This part closes the air duct under a wood stove's base, takes in outdoor air, and carries the ledge in front of the door. Datum: stove centre, x right, y rearward, z = 0 at the base's underside.

- The duct's rim on the base, at z = 6, runs from (±246, −188) back to y = 170, narrows to ±80 at y = 235 and ends at y = 280. M8 threads at (±204, ±65) and (0, 160).
- Ash falls through an opening 282 × 158 mm centred on (0, 30).
- An ash housing seals from below on a rim ±186 wide, y = −188 to 125, and shares the four side threads.
- The ledge lies on top, with M6 threads at (±222, −215) and room inside it for ±237. It may carry 300 N at y = −324.
- An ash door swings close beneath. Its 6 mm hinge pin, with a 10 mm head, lifts out upward at (201, −208).
- A 76.2 mm bore air duct clamps on from below at (0, 228).
- 3,000 a year.

One grey iron casting can be plate, apron and duct spigot together, so I sand cast it 6 mm thick with the spigot down, then drill and paint it.

The apron runs forward to y = −262 under the ledge. With 300 N at the ledge's edge, 136 mm ahead of the housing, the moment is 40.8 N·m. A cement channel for the housing's rim leaves 4 mm of thickness there. Over 470 mm of width that gives 33 MPa, which grey iron carries.

The spigot is 45 mm long. Draft takes it from 73.5 mm at the end to 75.9 at the root, so the 76.2 mm duct slides over it. Its bore narrows to about 61 mm, or 2,900 mm².

The two ledge holes are countersunk from below, so their screws stay out of the ash door's way. A 12 mm hole lets the hinge pin and its head pass once the ledge is off.

The model, in CadQuery:

```python
"""Inner bottom. Closes the air duct from below and carries the ash lip; a 3 in (76.2 mm bore) outside air duct clamps over its spigot.
Here z = 0 is the floor, 212 below the base's underside"""

import cadquery as cq

LEG_H = 212
WEB = 6
DRAFT = 1.5
CHANNEL_W, CHANNEL_H = 4, 2  # keeps a bead of furnace cement where two castings bear on each other
LIP_ROOT = -188
LIP_BOLTS, SUNK_D = [(-222, -215), (222, -215)], 13.44  # M6 countersunk heads, as the ash door swings under them
APRON = [(185, -262), (235, -225), (235, LIP_ROOT)]  # the inner bottom reaches this far under the lip
GRATE_L = 300
GRATE_W = 176
GRATE_Y = 30
INLET_Y = 228
INLET_D = 73.5
INLET_H = 45
DUCT = [(246, LIP_ROOT), (246, 170), (80, 235), (80, 280)]
ASH_HALF = 190
ASH_MOUTH = 14
ASH_FRONT = -188
ASH_BACK = 125
ASH_BOLTS = [(x, y) for x in (-204, 204) for y in (-65, 65)]
ASH_PIN_X = 201
ASH_PIN_Y = -208


def mirrored(half):
    """A closed outline from the points of its right half."""
    return [*half, *[(-x, y) for x, y in reversed(half)]]


DUCT_BOLTS = [*ASH_BOLTS, (0, 160)]

plate = cq.Workplane("XY", origin=(0, 0, LEG_H)).polyline(mirrored(APRON + DUCT)).close().extrude(WEB)

grate_opening = (
    cq.Workplane("XY", origin=(0, GRATE_Y, LEG_H))
    .rect(GRATE_L - 2 * 9, GRATE_W - 2 * 9)
    .extrude(WEB)
    .edges("|Z")
    .fillet(14 - 9)
)
plate = plate.cut(grate_opening)

# cement channel in the underside, over the rim of the ash housing
rim_w = 2 * (ASH_HALF - ASH_MOUTH + 10 - 1)
rim_l = ASH_BACK - ASH_FRONT - 2 * 1
channel = (
    cq.Workplane("XY", origin=(0, (ASH_FRONT + ASH_BACK) / 2, LEG_H))
    .rect(rim_w, rim_l)
    .rect(rim_w - 2 * CHANNEL_W, rim_l - 2 * CHANNEL_W)
    .extrude(CHANNEL_H)
)
plate = plate.cut(channel)

plate = (
    plate.faces(">Z")
    .workplane(origin=(0, 0, 0))
    .pushPoints(DUCT_BOLTS)
    .hole(9)
)
plate = (
    plate.faces(">Z")
    .workplane(origin=(0, 0, 0))
    .pushPoints([(ASH_PIN_X, ASH_PIN_Y)])
    .hole(12)  # with the lip off, the ash door's pin lifts out through this one
)

# the lip bolts are sunk from below, where y runs the other way
underside = cq.Workplane(cq.Plane(origin=(0, 0, LEG_H), xDir=(1, 0, 0), normal=(0, 0, -1)))
plate = (
    plate.copyWorkplane(underside)
    .pushPoints([(x, -y) for x, y in LIP_BOLTS])
    .cskHole(6.6, SUNK_D, 90)
)

# air inlet spigot, drafted and blended into the wall
inlet = cq.Workplane("XY", origin=(0, INLET_Y, LEG_H - INLET_H))
spigot = inlet.circle(INLET_D / 2).extrude(INLET_H, taper=-DRAFT)
bore = inlet.circle(INLET_D / 2 - 5).extrude(INLET_H + WEB, taper=DRAFT)
plate = (
    plate.union(spigot)
    .edges(cq.selectors.NearestToPointSelector((0, INLET_Y, LEG_H)))
    .fillet(2.5)
    .cut(bore)
)

result = plate
```
